A gantry carriage with a heavy overhang in front could lift at the back if a rail guide failed, so a hook plate must run below the beam's rear flange; this part hangs that plate from the carriage. The flange's underside lies 95 mm below the carriage plate's underside, and the hook plate's top must run 4 mm lower still. The part has to stay outside the flange's edge, with 10 mm of air, as the carriage passes at 1 m/s. The hook plate is fixed by two M12 screws 56 mm apart along the beam, which enter 20 mm, and may be pressed down with 7 kN at a point 15 mm inside the flange's edge. Yearly need: 48.

The hook is pulled down beside the post, not under it, so the post is bent as well as stretched. I use S235 flat bar, 100 × 40 mm, sawn to 99 mm: 95 mm to the flange plus the 4 mm gap. It is welded to the carriage plate and tapped afterwards, so the weld's heat cannot spoil the threads.

The 100 mm side lies along the beam and leaves 22 mm beyond each screw. The M12 threads are 25 mm deep for screws that enter 20 mm.

With the post's middle 30 mm outside the flange's edge, the load acts 45 mm off centre: 7 kN × 45 mm = 315 N·m. At the threaded end, with both holes taken off, bending and pull together come to about 14 MPa.

CAD program (FreeCAD, mm):

```python
"""Keeper post. z = 0 is its lower end, where the hook plate is screwed on; the carriage plate's underside is at z = 99."""

import math
import FreeCAD as App
import Part
from FreeCAD import Vector

PITCH = {3: 0.5, 4: 0.7, 5: 0.8, 6: 1, 8: 1.25, 10: 1.5, 12: 1.75, 16: 2, 20: 2.5, 36: 4}


def grid(us, vs):
    return [(u, v) for u in us for v in vs]


DECK_T = 30
KEEPER = (190, 50, 20)
KEEPER_Z = -139
KEEPER_POST = (100, 40, -KEEPER_Z - KEEPER[2] / 2 - DECK_T)
POST_HOLES = grid((-28, 28), [0])


def hole_depth(size, depth):
    """How deep the full diameter of the drill goes."""
    return depth + math.ceil(2 * PITCH[size])


def drill_size(size):
    return round(size - PITCH[size], 2)


def cutter(size, depth):
    """What one tapped hole takes away, as solids that run up from a mouth at the origin."""
    r, deep = drill_size(size) / 2, hole_depth(size, depth)
    return [
        Part.makeCylinder(size / 2, depth + 0.5, Vector(0, 0, -0.5)),
        Part.makeCylinder(r, deep),
        Part.makeCone(r, 0, r * math.tan(math.radians(31)), Vector(0, 0, deep)),
    ]


length, width, height = KEEPER_POST
part = Part.makeBox(length, width, height, Vector(-length / 2, -width / 2, 0))

# keeper screws
for u, v in POST_HOLES:
    for tool in cutter(12, 25):
        part = part.cut(tool.translated(Vector(u, v, 0)))

result = part.removeSplitter()
Part.show(result)
```
